The mast of a reach forklift rides on a low carriage between the truck's legs. This part is the carriage's cross member: the mast is bolted to its front face and stands on it. Datum: truck centre line and floor.

- Ends at side plates, inner faces at x = ±409.
- Two level decks, 20 mm thick, are welded across its back and to the side plates, with their middles at heights 126 and 300.
- Mast foot: eight M16 screws from behind, at x = ±200 and heights 160, 250 and 345, and at x = ±100, height 345.
- Two lift cylinder seats rest on it at height 346, from x = ±295 to ±385, each pressing down with up to 35 kN. Under each, at x = ±330, hangs a washer 46 mm wide and 9 mm deep.
- A 70 mm cylinder collar passes through at x = 0, height 175.
- The load tips the mast forward with about 23 kNm.
- At least 90 mm above the floor.
- 200 a year.

The tipping moment pulls hardest on the four top screws. About the lower edge, at height 100, each takes 23 kNm × 245 / 292,300 mm² = 19 kN, which is light work for M16. A lone plate would yield between the side plates, but the two decks behind it take the moment on to them, as a pull and a push of about 23 kNm / 174 mm = 132 kN. With them the plate only has to be stiff and weldable: 25 mm S355, laser cut, with the screw holes drilled in a jig.

Its shape follows what stands on it. Shoulders at height 346 carry the cylinder seats directly. Between them the middle rises to 380, which leaves 35 mm above the top screws. A notch 50 mm wide and 12 mm deep clears each washer. Each seat then bears on 40 × 25 mm, and 35 kN makes 35 MPa.

An 80 mm hole gives the collar 5 mm all round. The lower edge lies at 100, with two shallow arches between x = 145 and 230 on either side.

The part in FreeCAD (millimetres):

```python
"""Reach wall."""

import math

import FreeCAD as App
import Part
from FreeCAD import Vector

CLEAR = {3: 3.4, 4: 4.5, 5: 5.5, 6: 6.6, 8: 9, 10: 11, 12: 13.5, 16: 17.5}


def grid(xs, ys):
    return [(x, y) for x in xs for y in ys]


DECK_T = 25
COLLAR_D = 70
CYLINDER_X = 330
CYLINDER_Z = 371
REACH_Z = 175
MAST_SCREWS = [*grid((-200, 200), (160, 250, 345)), *grid((-100, 100), [345])]
REACH_PLATE_X = 409
REACH_WALL_T = 25
REACH_WALL_ZS = (100, 380)
WALL_STEP_X = 225
WALL_ARCH = (145, 230, 116)


def outline(*corners):
    """A polygon through the wall's thickness; a corner's third number is its radius."""
    points = [Vector(c[0], -REACH_WALL_T / 2, c[1]) for c in corners]
    bends = []
    for i, corner in enumerate(corners):
        point = points[i]
        if len(corner) == 2:
            bends.append((point,))
            continue
        radius = corner[2]
        back = (points[i - 1] - point).normalize()
        ahead = (points[(i + 1) % len(points)] - point).normalize()
        half = back.getAngle(ahead) / 2
        inward = (back + ahead).normalize()
        tangent = radius / math.tan(half)
        middle = point + inward * (radius / math.sin(half) - radius)
        bends.append((point + back * tangent, middle, point + ahead * tangent))

    edges = []
    for i, bend in enumerate(bends):
        edges.append(Part.LineSegment(bends[i - 1][-1], bend[0]).toShape())
        if len(bend) == 3:
            edges.append(Part.Arc(*bend).toShape())
    return Part.Face(Part.Wire(edges)).extrude(Vector(0, REACH_WALL_T, 0))


def symmetric(*half):
    """The corners of one half, followed by their mirror images."""
    return [*half, *[(-c[0], *c[1:]) for c in reversed(half)]]


def discs(centres, d):
    return [
        Part.makeCylinder(d / 2, REACH_WALL_T, Vector(x, -REACH_WALL_T / 2, z), Vector(0, 1, 0))
        for x, z in centres
    ]


def make_reach_wall():
    """The mast stands on its shoulders, and is screwed to its face."""
    (low, top), shoulder, (near, far, crown) = REACH_WALL_ZS, CYLINDER_Z - DECK_T, WALL_ARCH
    wall = outline(*symmetric(
        (near, low),
        (near + 15, crown, 20),
        (far - 15, crown, 20),
        (far, low),
        (REACH_PLATE_X, low),
        (REACH_PLATE_X, shoulder),
        (WALL_STEP_X, shoulder, 5),
        (WALL_STEP_X, top, 10),
    ))
    cuts = []
    for x, z in grid((-CYLINDER_X, CYLINDER_X), [shoulder]):  # round the cylinders' base washers
        cuts.append(outline(
            (x - 25, z - 12, 3), (x + 25, z - 12, 3), (x + 25, z + 12, 3), (x - 25, z + 12, 3)
        ))
    cuts += discs([(0, REACH_Z)], COLLAR_D + 10)
    cuts += discs(MAST_SCREWS, CLEAR[16])
    return wall.cut(cuts)


result = make_reach_wall()
Part.show(result)
```
